The blade motor of a robot mower moves up and down by 20 mm each way, and this part carries it. Datum is the motor's axis at the part's underside, y rearward. The motor is 68 mm across and 62 high, with a 24 mm boss downward and four M4 threads on a 22 mm radius; water must not get in beside it. A rubber bellows seals on the underside at 38.5 mm radius, and the chassis opening is 49 mm in radius.

Two 8 mm rods stand at x ±62, y 40. At mid-stroke their lower stops are 70 mm up and the upper ones 138. A lifting nut sits at y 68, with a 16 mm body and two screws 28 mm apart. A 6 x 3 mm magnet at x -33, y 54 has its top at 107 mm. A root can push with 200 N along y, 21 mm below the datum. 30,000 a year.

The stops leave exactly 28 mm for the guides, from 90 to 118 mm, if they are to end the stroke themselves. The 200 N act 125 mm below the guides' middle: 25 N m, so each rod pushes back with about 500 N at the lower end of its guide and 400 N at the upper.

I mould it in glass-filled nylon, which is stiff and slides on greased steel. The guide bores are reamed to 8.1 mm afterwards; draft would spoil them.

The cup is 86 mm across at its foot with 3 mm walls, and goes through the chassis opening with at least 5 mm to spare all round. A plate at its top reaches out to guides and nut. A 3 mm rib braces each guide to the cup's wall and another ties the two guides, so that the plate doesn't take the 25 N m alone.

In the floor, a groove 1.5 mm deep squeezes a 2 mm O-ring by a quarter under the motor.

The part in CadQuery (millimetres):

```python
"""Motor cup. Heights count from the lawn at mid-stroke: the underside, which is the brief's datum, lies at z = 65."""

import math
import cadquery as cq

SIDES = (1, -1)
DRAFT = math.tan(math.radians(1))
WALL = 3
CORNER_R = 1.5
ROOT_R = 0.8
SMALL_PILOT = 2.3
SMALL_BOSS = 6.2
MAGNET_SEAT = 6.15
CUP_R = 43
CUP_Z = 65
CUP_TOP = 165
MOTOR_RING = 22
MOTOR_SEAL, MOTOR_GROOVE = (54, 2), (2.8, 1.5)  # O-ring under the blade motor, and its groove
ROD_X = 62
ROD_Y = 40
GUIDE_Z = (155, 183)
GUIDE_D = 8.1
BRACE_T, BRACE_FOOT, BRACE_Z, TIE_Y, TIE_Z = 3, (CUP_R + 1, -4), 180, CUP_R + 1, 173  # ribs on the motor cup: a brace from each guide to its wall, and a tie between the guides
SCREW_Y = 68
NUT_PITCH = 28
HOME_AT, HOME_Z = (-33, 54), 172


def post(x, y, root, tip, d):
    """A round boss or core pin along z, d across at its tip and thicker toward its root."""
    height = abs(tip - root)
    at = cq.Plane(origin=(x, y, root), xDir=(1, 0, 0), normal=(0, 0, tip - root))
    return cq.Solid.makeCone(d / 2 + DRAFT / 1.5 * height, d / 2, height).moved(at.location)


def pin(x, y, z0, z1, d):
    return cq.Solid.makeCylinder(d / 2, z1 - z0, cq.Vector(x, y, z0))


def rib(a, b, root, tip, t=2):
    """An upright rib from spot a to spot b, t thick at its tip."""
    dx, dy = b[0] - a[0], b[1] - a[1]
    length = math.hypot(dx, dy)
    grow = 2 * DRAFT / 1.7 * abs(tip - root)
    at = cq.Plane(origin=((a[0] + b[0]) / 2, (a[1] + b[1]) / 2, 0), xDir=(dx, dy, 0), normal=(0, 0, 1))
    wires = [
        cq.Wire.makePolygon(
            [at.toWorldCoords((u * w / 2, v * h / 2, z)) for u, v in ((1, -1), (1, 1), (-1, 1), (-1, -1))],
            close=True,
        )
        for w, h, z in ((length, t, tip), (length + grow, t + grow, root))
    ]
    return cq.Solid.makeLoft(wires, True)


def group(solids):
    return cq.Workplane("XY").newObject(solids)


def inside_corners(part):
    """The edges at which two faces meet in a sharp inside corner."""
    solid = part.solids().val()
    meeting = {}
    for face in part.faces().vals():
        for edge in face.Edges():
            normals = meeting.setdefault(edge.hashCode(), (edge, []))[1]
            normals.append(face.normalAt(edge.positionAt(0.5)))
    corners = []
    for edge, normals in meeting.values():
        if len(normals) == 2 and normals[0].cross(normals[1]).Length > 0.4:
            # just behind one face and in front of the other: solid only at an inside corner
            if solid.isInside(edge.positionAt(0.5) + (normals[0] - normals[1]) * 0.01):
                corners.append(edge)
    return part.newObject(corners)


RODS = [(s * ROD_X, ROD_Y) for s in SIDES]
NUT_SCREWS = [(s * NUT_PITCH / 2, SCREW_Y) for s in SIDES]

plate, (low, high) = CUP_TOP - WALL, GUIDE_Z
half = [(40, 0), (ROD_X + 11, ROD_Y - 8), (ROD_X + 11, ROD_Y + 14), (24, SCREW_Y + 12)]
arms = (
    cq.Workplane("XY", origin=(0, 0, plate))
    .polyline(half + [(-x, y) for x, y in half[::-1]])
    .close()
    .extrude(WALL)
    .edges("|Z and (not <Y)")
    .fillet(8)
)

cup = (
    arms.union(group([post(0, 0, CUP_TOP, CUP_Z, 2 * CUP_R), pin(0, 0, plate, CUP_TOP, 2 * CUP_R + 8)]))
    .faces("<Z")
    .edges()
    .fillet(CORNER_R + 1)
)

posts = [post(x, y, CUP_TOP - 1.5, end, 14) for x, y in RODS for end in GUIDE_Z]
posts += [post(x, y, plate + 1, CUP_TOP - 10, SMALL_BOSS) for x, y in NUT_SCREWS]
posts += [post(*HOME_AT, plate + 1, HOME_Z, 9.4)]
cup = cup.union(group(posts))

ribs = [
    rib(a, b, plate + 1, low + 2, 2.2)
    for s in SIDES
    for a, b in (
        ((s * 35, 22), (s * ROD_X, ROD_Y)),
        ((s * ROD_X, ROD_Y), (s * NUT_PITCH / 2, SCREW_Y)),
        ((s * 12, 38), (s * NUT_PITCH / 2, SCREW_Y)),
    )
]
braces = [rib((s * BRACE_FOOT[0], BRACE_FOOT[1]), (s * ROD_X, ROD_Y), plate, BRACE_Z, BRACE_T) for s in SIDES]
tie = rib((-ROD_X, TIE_Y), (ROD_X, TIE_Y), plate + 1, TIE_Z, BRACE_T)
cup = cup.union(group(ribs)).union(group(braces)).union(group([tie]))
cup = inside_corners(cup).fillet(ROOT_R)

hollow = (
    cq.Workplane(obj=post(0, 0, CUP_TOP, CUP_Z + WALL, 2 * (CUP_R - WALL)))
    .faces("<Z")
    .edges()
    .fillet(CORNER_R)
)
cup = cup.cut(hollow)

cup = cup.cut(group([pin(x, y, low, high, GUIDE_D) for x, y in RODS]))  # reamed, and greased

seal_r = sum(MOTOR_SEAL) / 2
groove = (
    cq.Workplane("XY", origin=(0, 0, CUP_Z + WALL - MOTOR_GROOVE[1]))
    .circle(seal_r + MOTOR_GROOVE[0] / 2)
    .circle(seal_r - MOTOR_GROOVE[0] / 2)
    .extrude(2 * MOTOR_GROOVE[1])
)
motor_screws = (
    cq.Workplane("XY", origin=(0, 0, CUP_Z))
    .polarArray(MOTOR_RING, 0, 360, 4)
    .circle(4.5 / 2)
    .extrude(WALL)
)
cup = (
    cup.cut(groove)
    .cut(group([pin(0, SCREW_Y, plate, CUP_TOP, 16.3), pin(0, 0, CUP_Z, CUP_Z + WALL, 24.1)]))
    .cut(motor_screws)
    .cut(group([post(x, y, CUP_TOP, CUP_TOP - 8.5, SMALL_PILOT - 0.1) for x, y in NUT_SCREWS]))
    .cut(group([pin(*HOME_AT, HOME_Z - 3, HOME_Z, MAGNET_SEAT), post(*HOME_AT, HOME_Z, CUP_TOP, 4.4)]))
)

result = cup
```
